Each of the four walls of a floor-standing switch cabinet needs a member between its posts, above and below the wall's opening. The posts stand 680 mm apart on all sides, and their inner faces are at least 46 mm deep.

Heights count from the frame's top or bottom edge:
- The opening begins at 90 mm.
- A cover's foam lies on the outer face from 77 to 87 mm; in front, a gutter stands there.
- A cover screw needs an M6 thread at 65 mm, midway between the posts. Its insert has a closed end and takes a 9 mm hole.

On top, the roof's foam lies 3 to 10 mm behind the outer face; at the bottom, the floor joins there.

In the front wall a door rod, 22 x 3 mm, enters 25 mm through the opening's edge. Its front is 6.6 mm behind the outer face, and its axis 14 mm to either side of a line 295 mm from the middle. It pulls outward with 250 N.

The room is dusty and sometimes splashed. We need 2,400 a year.

All eight places have the same length and opening edge, so I use one part throughout: a U of 1.5 mm DC01, laser cut and bent twice, then welded between the posts and coated with the frame. The front wall has no cover to screw on, and its two screw holes lie outside the gutter; the same closed inserts go in there too, to keep dust and water out.

The 90 mm web is the flat outer face. Its bends have an outer radius of 3 mm, so the flat begins exactly where the cover's seal does, 3 mm from the opening. The 30 mm legs end well within the 46 mm post faces. One leg borders the opening; the other gives the roof's foam its seat or meets the floor.

The opening's leg has two slots of 54 x 6 mm, 295 mm to either side of the middle. With both, the same part fits at top and bottom when turned half round. The rod can stand 14 mm off the line and has a half width of 11 mm, so a half length of 27 mm leaves 2 mm. Each slot starts 6.5 mm behind the face, 0.1 mm ahead of the rod, so this edge holds the door shut.

The model, in build123d:

```python
"""Frame channel. Runs along x with its web's outside on z = 0; the leg at +y borders the opening and takes a lock rod.
y = 0 is the web's middle, 45 mm from the frame's top or bottom edge."""

from build123d import *

BOTH = (1, -1)
SHEET = 1.5  # thickness and inner bend radius of frame, covers and rails
FRAME_Y = 386
FRAME_H = 1590
OPENING = 340  # half the room between two posts
CHANNEL_H, CHANNEL_W = 90, 30
RIVET_NUT_HOLE = 9
CENTRE_SCREW = 730
LOCK_X = 295
LOCK_T = 3
LOCK_CRANK = 14
LOCK_CAM_Y = FRAME_Y - 2  # front of the lock's cam, which moves the rod
LOCK_ROD_Y = LOCK_CAM_Y - LOCK_T - 1.6
LOCK_HEAD_W = 22


def oblong(x0, x1, y0, y1, radius=0):
    with BuildSketch() as shape:
        with Locations(((x0 + x1) / 2, (y0 + y1) / 2)):
            Rectangle(abs(x1 - x0), abs(y1 - y0))
        if radius:
            fillet(shape.vertices(), radius)
    return shape.sketch


def disc(diameter, at=(0, 0)):
    with BuildSketch() as shape:
        with Locations(at):
            Circle(diameter / 2)
    return shape.sketch


def folded(path, thickness, radius):
    """Section of a bent sheet: path is its middle line, radius the inner bend radius."""
    with BuildSketch() as section:
        with BuildLine():
            FilletPolyline(*path, radius=radius + thickness / 2)
        trace(line_width=thickness)
    return section.sketch


def prism(sketch, start, end, plane=Plane.XY, draft=0):
    """The sketch drawn out along the plane's normal; with draft it narrows toward end."""
    with BuildPart() as solid:
        for face in sketch.faces():
            face = face if face.normal_at().Z * (end - start) > 0 else -face
            extrude(plane.offset(start) * face, abs(end - start), taper=draft)
    return solid.part


def pins(diameter, places, start, end, plane=Plane.XY, draft=0):
    return [prism(disc(diameter, at), start, end, plane, draft) for at in places]


def cut(shapes):
    add(shapes, mode=Mode.SUBTRACT)


def channel_section(width, depth, thickness, lip=0):
    """A U with its back's outside on y = 0 and its legs toward +y, with or without returned lips."""
    x, back, tip = (width - thickness) / 2, thickness / 2, depth - thickness / 2
    half = [(x, back), (x, tip), (width / 2 - lip, tip)] if lip else [(x, back), (x, depth)]
    return folded([(-a, b) for a, b in reversed(half)] + half, thickness, thickness)


with BuildPart() as channel:
    add(prism(channel_section(CHANNEL_H, CHANNEL_W, SHEET), -OPENING, OPENING, Plane.YZ))
    cut(pins(RIVET_NUT_HOLE, [(0, (FRAME_H - CHANNEL_H) / 2 - CENTRE_SCREW)], 0, SHEET))
    near, reach = FRAME_Y - LOCK_ROD_Y - 0.1, LOCK_CRANK + LOCK_HEAD_W / 2 + 2
    cut([prism(oblong(s * LOCK_X - reach, s * LOCK_X + reach, near, near + 6, 1), 0, -CHANNEL_H, Plane.XZ) for s in BOTH])

result = channel.part
```
